We need a spacer ring between a turntable bearing and the turning floor above it, in a small plant stand. Datum: the axis, and z = 0 at the bearing's top face.

The bearing's turning ring runs from radius 57.4 to 70 and has M4 threads on a 128 mm circle at 0°, 90°, 180° and 270°. The ring inside it stands still. The floor's underside lies at z 16. It has a 5.2 mm round hole at radius 69, heading 315°, and opposite, at 135°, a slot 5.2 x 6.8 mm pointing at the first; both are 5 mm deep or more. Screws pass down through floor and spacer into the bearing.

Inside, a pinion reaches out to radius 62 at heading 315°. Outside, a fixed wall stands at radius 74. The spacer carries 30 N and 1.4 N m, and the gears' centre distance depends on how well it is centred. Five a year.

Centring comes first. A lip reaches 3 mm down over the bearing's outer edge with a 140.3 mm bore, so the ring can shift by only 0.15 mm. Two 5 mm pegs, 4 mm high, stand up into the floor's hole and slot. The one at 315° places the floor beside the pinion, and the other only stops it turning.

The wall fills the room that is left. Its 132 mm bore clears the pinion by 4 mm, and its 145 mm outside clears the fixed wall by 1.5 mm. Four 10 mm bosses bring the screws inside the wall and stand only on the turning ring. The screws clamp floor, drum and bearing together, so the lip carries no load.

I print it in tough resin, which holds the lip and pegs closely without tooling. It is printed pegs down, so the supports stand on the top face and the pegs' ends, away from the seat and the lip. Their stubs are filed off the top face, so that the floor lies flat. Lip down, the seat would hang free by 4 mm, and by 11 mm at the bosses, and would need supports of its own.

CAD program (CadQuery, mm):

```python
"""Drum. Stands the chassis on the bearing's outer ring and shuts in the gears; a lip centres it on the ring, and two pegs place the chassis."""

from math import cos, radians, sin
import cadquery as cq

LEAD_IN = 0.6
PUSH = 0.3
CLEAR_M4 = 4.5
TABLE = 140
TURNING_PCD = 128
DRUM_R, DRUM_BORE, DRUM_H, DRUM_LIP, DRUM_BOSS = 72.5, 132, 16, 3, 10
PEG_D, PEG_H, PEG_R = 5, 4, 69
MOTOR_ANGLE = 315


def polar(r, angle):
    return r * cos(radians(angle)), r * sin(radians(angle))


def level(z):
    return cq.Workplane("XY", origin=(0, 0, z))


def turned(points):
    """A half section (r, z) revolved about Z."""
    return cq.Workplane("XZ").polyline(points).close().revolve(360, (0, 0, 0), (0, 1, 0))


TURNING_SCREWS = [polar(TURNING_PCD / 2, 90 * k) for k in range(4)]
PEGS = [polar(PEG_R, MOTOR_ANGLE + 180 * k) for k in range(2)]

lip = (TABLE + PUSH) / 2
drum = (
    turned([(lip, -DRUM_LIP), (DRUM_R, -DRUM_LIP), (DRUM_R, DRUM_H), (DRUM_BORE / 2, DRUM_H), (DRUM_BORE / 2, 0), (lip, 0)])
    .union(level(0).pushPoints(TURNING_SCREWS).circle(DRUM_BOSS / 2).extrude(DRUM_H))
    .cut(level(-DRUM_LIP).pushPoints(TURNING_SCREWS).circle(CLEAR_M4 / 2).extrude(DRUM_LIP + DRUM_H + PEG_H))
    .union(level(DRUM_H).pushPoints(PEGS).circle(PEG_D / 2).extrude(PEG_H))
)
drum = drum.edges(">Z").chamfer(LEAD_IN)
drum = drum.faces("<Z").edges(cq.selectors.RadiusNthSelector(0)).chamfer(LEAD_IN)

result = drum
```
